Design the intermediate shaft of a two-stage spur gearbox that rolls a robot's forearm. Lengths count from the outer face of the first ball bearing. Both bearings have a 25 mm bore and are 15 mm wide; the second one's outer face lies at 113 mm. A 3 mm spacer follows the first bearing, then the driven wheel from 18 to 38 mm, with 130 teeth of module 1.5, bored 24.96 mm with 0.6 mm chamfers and an 8 mm keyway. The shaft drives a 112-tooth wheel of module 2.5, 20° pressure angle, that lies from 46 to 86 mm with its axis 161.25 mm away. It passes 146 N m in steady work and 304 N m at peak, in both directions, in an oil bath. Yearly need: 120.

The centre distance fixes the pinion: 2 × 161.25 / 2.5 − 112 = 17 teeth. At 304 N m the tooth force is 304 / 0.02125 = 14.3 kN, and bending at the tooth root about 470 MPa. That calls for a case-hardened gear, so pinion and shaft are one piece of 16MnCr5: turned, hobbed, hardened to 60 HRC, then ground on the bearing and wheel seats.

The teeth run from 44 to 88 mm, 2 mm past the mating wheel at each end, so small axial errors cost no contact width. Collars of 32 mm on both sides stay below the tooth roots, which lets the hob run out, and give wheel and bearing a shoulder.

The 25 mm seats are 0.012 mm oversize, so the wheel shrinks on with 0.05 mm of interference. That grip alone carries roughly 500 N m; a keyway 8 mm wide and 4 mm deep adds a little. It is no substitute: its 16 mm key of C45 bears on 8 mm of straight flank, 3 mm high, and alone would yield near 120 N m, short of the steady load. At the shoulder, just past the keyway, the peak load puts 99 MPa of torsion in the 25 mm section. The tooth forces bend it as well: 187 N m from the pinion and up to 47 N m from the driven wheel make 153 MPa, and 230 MPa together with the torsion.

Left sharp, the corner of that shoulder would start a crack, so it has a radius of 0.5 mm, which the chamfer in the wheel's bore clears. The stress in the corner is then about 500 MPa at peak, under the core's yield point of about 590 MPa, and half as much in steady work.

CAD program (CadQuery, mm):

```python
"""Pinion shaft 4."""

import math
import cadquery as cq

SEAT_K5 = 0.012  # on the shaft, under a bearing


def polar(r, angle):
    return r * math.cos(math.radians(angle)), r * math.sin(math.radians(angle))


WHEEL_W = 20
MODULE, PINION, PINION_W = 2.5, 17, 40
BACKLASH = 0.06  # of the module, on each gear
JOURNAL = 25
BEARING_W = 15
SPACER_T = 3
KEY_W = 8
KEY_L = 16
KEY_SEAT = 4
INNER, OUTER = 6, 10  # the collars on each side of the pinion


def gear_sketch(plane, module, teeth):
    """Involute teeth of 20 degrees; the first is centred on +x."""
    pitch = module * teeth / 2
    base, root, tip = pitch * math.cos(math.radians(20)), pitch - 1.25 * module, pitch + module

    def involute(a):
        return math.degrees(math.tan(a) - a)

    def half(r):
        thickness = math.degrees((math.pi / 2 - BACKLASH) * module / (2 * pitch))
        return thickness + involute(math.radians(20)) - involute(math.acos(min(1, base / r)))

    foot = max(base, root + 0.4 * module)
    flank = [(r, half(r)) for r in (foot, (foot + tip) / 2, tip)]
    heel = half(foot) + math.degrees(0.25 * module / root)
    toe_r, toe = root + 0.22 * module, half(foot) + math.degrees(0.055 * module / root)
    gear = plane
    for k in range(teeth):
        middle = 360 * k / teeth
        rise = [polar(r, middle - a) for r, a in flank]
        fall = [polar(r, middle + a) for r, a in flank[::-1]]
        start, end = polar(root, middle - heel), polar(root, middle + heel)
        gear = gear.lineTo(*start) if k else gear.moveTo(*start)
        gear = (
            gear.threePointArc(polar(toe_r, middle - toe), rise[0])
            .threePointArc(rise[1], rise[2])
            .lineTo(*fall[0])
            .threePointArc(fall[1], fall[2])
            .threePointArc(polar(toe_r, middle + toe), end)
        )
    return gear.close()


r = (JOURNAL + SEAT_K5) / 2
collar = min(16, MODULE * (PINION / 2 - 1.25) - 0.3)
seat = BEARING_W + SPACER_T + WHEEL_W
low = seat + INNER
high = low + PINION_W + 4
end = high + OUTER + BEARING_W

# The radius at the wheel's shoulder stays inside the chamfer of the wheel's bore
shaft = (
    cq.Workplane("XZ")
    .moveTo(0, 0)
    .lineTo(r - 0.6, 0)
    .lineTo(r, 0.6)
    .lineTo(r, seat - 0.5)
    .tangentArcPoint((0.5, 0.5))
    .lineTo(collar, seat)
    .lineTo(collar, end - BEARING_W)
    .lineTo(r, end - BEARING_W)
    .lineTo(r, end - 0.6)
    .lineTo(r - 0.6, end)
    .lineTo(0, end)
    .close()
    .revolve(360, (0, 0), (0, 1))
)

pinion = gear_sketch(cq.Workplane("XY", origin=(0, 0, low)), MODULE, PINION).extrude(high - low)

middle = seat - WHEEL_W / 2
keyway = (
    cq.Workplane("YZ", origin=(r - KEY_SEAT, 0, middle))
    .slot2D(KEY_L, KEY_W, 90)
    .extrude(2 * KEY_SEAT)
)

result = shaft.union(pinion).cut(keyway)
```
